- Outer cover and hand grip of a cable plug for a vehicle radio; feet tug the cable.
- Datum: centre of the connector flange's front face; y toward the cable, mm.
- Connector: flange 39.1 × 12.5 × 0.8, with a D-shaped shell in front, 26.05 × 9.16 outside and 5.9 long, and a larger D behind, 27.45 × 10.56, that ends at y 4.8.
- Behind it a plastic block, 23 × 8.6, ends at y 19.5, with four through holes for keying. A 4.6 cable follows.
- Two thumbscrews at x ±16.65: thread 2.85 across and 5 long, tip at y -3.5 when seated; shank 2.43; knob neck 5.6 across, seated at y 19.8.
- The screws must turn freely, slide back at least 3.5 and not fall out.
- The radio's threaded posts are up to 5.5 across.
- Room at the radio: 46 × 17. Yearly need: 20,000.

Captive screws and a bending cable both call for something elastic yet firm, so the cover is TPE of 90 Shore A, insert moulded over the connector and the inner block.

The body is 41 × 14.5 mm. A 1 mm lip wraps the front of the flange and holds the connector, with 5.8 mm openings for the radio's posts. Each screw bore narrows to 2.5 mm for a length of 7 mm. The shank turns in it, but the 2.85 mm thread passes only if it is screwed through by force. The thread can slide back 3.9 mm before it meets this narrow part, so its tip clears the flange's face.

Melt fills the inner block's four holes and ties the two together. The tail tapers from 9.4 to 7.2 mm. Four pairs of 1.5 mm slots, turned by 90° from one to the next, let it bend in every direction. Shallow recesses at the sides give the fingers a hold.

The part in CadQuery (millimetres):

```python
"""Plug body."""

import math

import cadquery as cq

DRAFT = 1.5
CABLE_D = 4.6
FLANGE, SCREW_PITCH, FLANGE_HOLE = (39.1, 12.5, 0.8), 33.3, 3.05
SHELL, SHELL_T, SHELL_L, SHELL_ANGLE = (25.25, 8.36, 2.5), 0.4, 5.9, 10
REAR_SHELL_T = 1.1
CUP_Y = 4.8
PLUG_W, PLUG_T, PLUG_SIDE, PLUG_L, PLUG_R, PLUG_CORNER = 41, 14.5, 19.3, 22.6, 3, 5
LIP, POST_ROOM = 1, 5.8  # a lip in front of the flange holds the connector, and leaves room for the radio's posts
NECK = ((18, 12.5, 6.9), (21.5, 11, 6.7), (23, 8.2, 6.3), (25, 6.2, 5.7), (27.5, 5.2, 5.2))  # y, half width, half height
TAIL_END, TAIL_D = 46.5, (9.4, 7.2)
SLOTS, SLOT_Y, SLOT_PITCH, SLOT_W, SLOT_CORE = 4, 32, 3, 1.5, 4
PANEL_W, PANEL_SIDE, PANEL_L, GROOVE = 31, 14.3, 16.7, (1, 0.5)
GRIPS, GRIP_Y, GRIP_PITCH, GRIP_W, GRIP_L, GRIP_DEEP = 3, 7.9, 3.8, 2.5, 3.7, 0.5
INNER_W, INNER_T, INNER_END, KEY_D, KEY_Y, KEY_PITCH = (23, 21), 8.6, 19.5, 2.6, 14.3, (13.6, 4.4)
PLUG_JACKET_Y = 13
SEAT_Y, BORE_STEP, BORE_D, BORE_L = 19.8, 5.4, 2.5, 7
KNOB_NECK = 5.6
SCREW_X = (-SCREW_PITCH / 2, SCREW_PITCH / 2)


def under(z):
    """A sketch plane at height z that faces down, for what tapers downward."""
    return cq.Plane(origin=(0, 0, z), xDir=(-1, 0, 0), normal=(0, 0, -1))


def across(y):
    """A sketch plane across the cable at y, which faces the rear."""
    return cq.Plane(origin=(0, y, 0), xDir=(-1, 0, 0), normal=(0, 1, 0))


def behind(y):
    """A block that takes in all of the plug's rounded part to the rear of y."""
    return cq.Workplane(across(y)).rect(2 * PLUG_W, 2 * PLUG_W).extrude(TAIL_END)


def dee(grow=0):
    """The D of the shell's opening, wide side up, grown all round."""
    w, h, r = SHELL[0] + 2 * grow, SHELL[1] + 2 * grow, SHELL[2] + grow
    wide = w + 2 * r * (1 / math.tan(math.radians(45 - SHELL_ANGLE / 2)) - 1)
    return cq.Sketch().trapezoid(wide, h, 90 - SHELL_ANGLE, angle=180).vertices().fillet(r).reset()


def connector_form():
    """The room for the connector's flange and shell."""
    form = cq.Workplane(across(0)).rect(*FLANGE[:2]).extrude(FLANGE[2]).edges("|Y").fillet(1.5)
    for grow, start, end in ((SHELL_T, -SHELL_L, 0), (REAR_SHELL_T, 0, CUP_Y)):
        form = form.union(cq.Workplane(across(start)).placeSketch(dee(grow)).extrude(end - start))
    return form


def inner_form():
    # The outside of the inner mould, with four holes that key the plug body
    front, rear = (w / 2 for w in INNER_W)
    outline = (
        cq.Sketch()
        .polygon([(-front, 0), (front, 0), (front, KEY_Y), (rear, INNER_END), (-rear, INNER_END), (-front, KEY_Y), (-front, 0)])
        .vertices("not <Y")
        .fillet(2)
        .reset()
    )
    key = cq.Solid.makeCone(KEY_D / 2, KEY_D / 2 + 0.2, INNER_T / 2)
    keys = (
        cq.Workplane("XY")
        .rarray(*KEY_PITCH, 2, 2)
        .eachpoint(lambda loc: key.moved(loc), True)
        .translate((0, KEY_Y, 0))
    )
    return (
        cq.Workplane("XY")
        .placeSketch(outline)
        .extrude(INNER_T / 2, taper=3)
        .intersect(behind(CUP_Y))
        .cut(keys)
        .mirror("XY", union=True)
    )


def arched(width, side, length, radius):
    """An outline with a straight front and an arched rear."""
    outline = (
        cq.Workplane("XY")
        .moveTo(-width / 2, side)
        .lineTo(-width / 2, -2)
        .lineTo(width / 2, -2)
        .lineTo(width / 2, side)
        .threePointArc((0, length), (-width / 2, side))
        .close()
    )
    return cq.Sketch().face(outline.val()).vertices(">Y").fillet(radius).reset()


def plug_block(inset=0):
    """The upper half of the plug's rounded block, or that half set in all round."""
    return (
        cq.Workplane("XY")
        .placeSketch(arched(PLUG_W - 2 * inset, PLUG_SIDE - inset, PLUG_L - inset, PLUG_CORNER - inset))
        .extrude(PLUG_T / 2 - inset, taper=DRAFT)
        .faces(">Z")
        .edges("not <Y")
        .fillet(PLUG_R - inset)
        .intersect(behind(-LIP))
    )


def screw_bore():
    # A thumbscrew's bore: room for the radio's post and the thread, the narrow part that keeps it captive, and the knob's seat
    return (
        cq.Workplane("XY")
        .polyline([(0, -LIP), (POST_ROOM / 2, -LIP), (POST_ROOM / 2, 0), (FLANGE_HOLE / 2, 0), (FLANGE_HOLE / 2, FLANGE[2]),
                   (FLANGE_HOLE / 2 - 0.05, BORE_STEP), (BORE_D / 2, BORE_STEP), (BORE_D / 2, BORE_STEP + BORE_L), (BORE_D / 2 + 0.15, SEAT_Y),
                   (KNOB_NECK / 2 + 0.2, SEAT_Y), (KNOB_NECK / 2 + 0.3, PLUG_L), (0, PLUG_L)])
        .close()
        .revolve(360, (0, 0, 0), (0, 1, 0))
    )


def plug_form():
    """The outside of the plug body."""
    grip = cq.Sketch().rarray(PLUG_W, GRIP_PITCH, 2, GRIPS).rect(2 * GRIP_L, GRIP_W).reset().vertices().fillet(0.8).reset()
    grips = (
        cq.Workplane(under(PLUG_T / 2))
        .placeSketch(grip)
        .extrude(PLUG_T / 2, taper=1)
        .translate((0, GRIP_Y, 0))
        .cut(plug_block(GRIP_DEEP))
    )
    panel = arched(PANEL_W, PANEL_SIDE, PANEL_L, PLUG_R).wires().offset(-GROOVE[0], mode="s").reset()
    groove = cq.Workplane(under(PLUG_T / 2)).placeSketch(panel).extrude(GROOVE[1])
    form = plug_block().cut(grips).cut(groove).mirror("XY", union=True)

    sections = [cq.Workplane(across(y)).ellipse(half_w, half_h).val() for y, half_w, half_h in NECK]
    form = form.union(cq.Workplane(obj=cq.Solid.makeLoft(sections)))

    tail_y = NECK[-1][0]
    tail = cq.Solid.makeCone(TAIL_D[0] / 2, TAIL_D[1] / 2, TAIL_END - tail_y, cq.Vector(0, tail_y, 0), cq.Vector(0, 1, 0))
    form = form.union(cq.Workplane(obj=tail).faces(">Y").edges().fillet(0.6))

    for k in range(SLOTS):  # slots at the sides and above and below, in turn
        form = form.cut(
            cq.Workplane(across(SLOT_Y + k * SLOT_PITCH - SLOT_W / 2))
            .polarArray((SLOT_CORE + PLUG_T) / 2, 90 * k, 360, 2)
            .rect(PLUG_T, PLUG_T)
            .extrude(SLOT_W)
        )
    return form


# The jacket within the plug
jacket = cq.Workplane(across(PLUG_JACKET_Y)).circle(CABLE_D / 2).extrude(TAIL_END)

result = plug_form().cut(connector_form()).cut(inner_form()).cut(jacket)
for x in SCREW_X:
    result = result.cut(screw_bore().translate((x, 0, 0)))
```
